When too thick a board enters a sander, it lifts a roller, and the roller's hanger bolt pushes up a switch. This part holds that switch on a sheet-steel column.

Datum: x from the column's flat inner face towards the bolt, y from the column's rear edge backwards, z from the top of the bolt's head at rest.

- Bolt axis at x = 23.7, y = 42; the bolt rises up to 5 mm.
- Switch to EN 50047, plunger down: two M4 × 40 screws 20 mm apart pass through its 30 mm body. The plunger's axis is 12.5 mm from the mounting face, and its tip 31 mm below the screws.
- Gap from tip to bolt: 2 mm.
- The column's sheet is 1.5 mm thick and may be welded.
- Load: the plunger's spring only, with vibration.
- 150 a year.

A flat bar welded to the column's inner face does the whole job, if its thickness is right. At 12.7 mm it puts the plunger 12.7 + 12.5 = 25.2 mm from the column, within 1.5 mm of the bolt's axis. The same thickness takes the full 10 mm of thread that the M4 × 40 screws have left, so no nuts are needed behind it.

The bar is 100 mm long and 30 mm high. It overlaps the column by 38 mm for the weld and reaches 62 mm behind it. The two tapped holes lie 33 mm above the bolt's head, which sets the gap of 2 mm.

It is plasma-cut from S235 plate, drilled and tapped, and painted with the frame; the threads are masked.

The part in OpenSCAD (millimetres):

```openscad
// Switch tab. It reaches back from the right column and carries the thickness switch.
// The origin lies midway between the screw holes, on the face that the switch is screwed to.
// Here x runs backwards, y down and z from the column towards the bolt.

$fn = 96;

PLATE_13 = 12.7;
SIDES = [-1, 1];
eps = 0.01;

// Rectangle with rounded corners, centred on the origin.
module rounded_rectangle(width, height, radius) {
    offset(r = radius)
        square([width - 2 * radius, height - 2 * radius], center = true);
}

difference() {
    translate([-30, -5, -PLATE_13])
        linear_extrude(height = PLATE_13)
            rounded_rectangle(100, 30, 4);

    // EN 50047 switch
    for (s = SIDES)
        translate([s * 10, 0, -PLATE_13 - eps])
            cylinder(d = 4, h = PLATE_13 + 2 * eps);
}
```
